- One pin for three places in a circuit breaker mechanism: pivot of the cradle, pivot of the latch, and stop for the cradle when it trips.
- It crosses two steel side plates, 1.5 mm thick with 4.1 mm holes. Their inner faces are 17.5 mm either side of the mid-plane.
- Cradle and latch are 2 mm levers with 4.15 mm bores, turning at the mid-plane. Plastic sleeves with a 4.2 mm bore fill the space beside them.
- The pin also has to keep the plates from spreading.
- Room: 20.8 mm either side of the mid-plane.
- Worst steady load: the toggle pushes on the cradle with 530 N and the latch takes 140 N of it, so about 390 N bears on the middle of the pivot pin.
- Life: 8,000 operations.
- Quantity: 180,000 a year.

The cradle loads the pin at mid-span, so bending decides. Over the 35 mm between the plates, 390 x 35 / 4 = 3,400 N mm. A 4 mm shank has 6.3 mm³, which gives about 540 MPa. Soft heading wire would bend at that, so the pin is made of 23MnB4 and hardened after forming.

- **Head.** It is cold headed, 6 mm across and 1.2 mm thick, and bears on the outside of one plate.
- **Groove.** A 3.2 mm groove takes an E-clip outside the other plate. The clip goes on after the second plate, and needs no riveting of hardened steel.
- **Length.** The pin reaches 20.2 mm on the head side and 20.4 mm on the clip side, within the 20.8 mm allowed. A 0.75 mm collar remains outside the groove.

The same pin serves all three places, because the plates are equally far apart at each. Zinc plating protects it.

The model, in FreeCAD:

```python
"""Frame pin."""

import FreeCAD as App
import Part
from FreeCAD import Vector

PIN_D = 4
PIN_CLIP = (3.2, 7, 0.6)
PLATE_X = 17.5
FRAME_T = 1.5


def cylinder(d, z0, z1):
    return Part.makeCylinder(d / 2, z1 - z0, Vector(0, 0, z0))


def rounded(shape, z, r):
    """The shape with its round edge at height z filleted."""
    return shape.makeFillet(r, [e for e in shape.Edges if abs(e.CenterOfMass.z - z) < 1e-6])


def clevis(grip):
    """A headed pin that clasps from -grip to grip, with the groove for its E-clip."""
    back, end, (groove, _, clip) = -grip - 1.2, grip + 1.4, PIN_CLIP
    pin = cylinder(6, back, -grip).fuse(cylinder(PIN_D, -grip, end)).removeSplitter()
    pin = rounded(pin, back, 0.3)
    pin = rounded(pin, end, 0.2)
    z0, z1 = grip, grip + clip + 0.05
    ring = cylinder(2 * PIN_D, z0, z1).cut(cylinder(groove, z0, z1))
    return pin.cut(ring)


FRAME_GRIP = PLATE_X + FRAME_T

result = clevis(FRAME_GRIP)
Part.show(result)
```
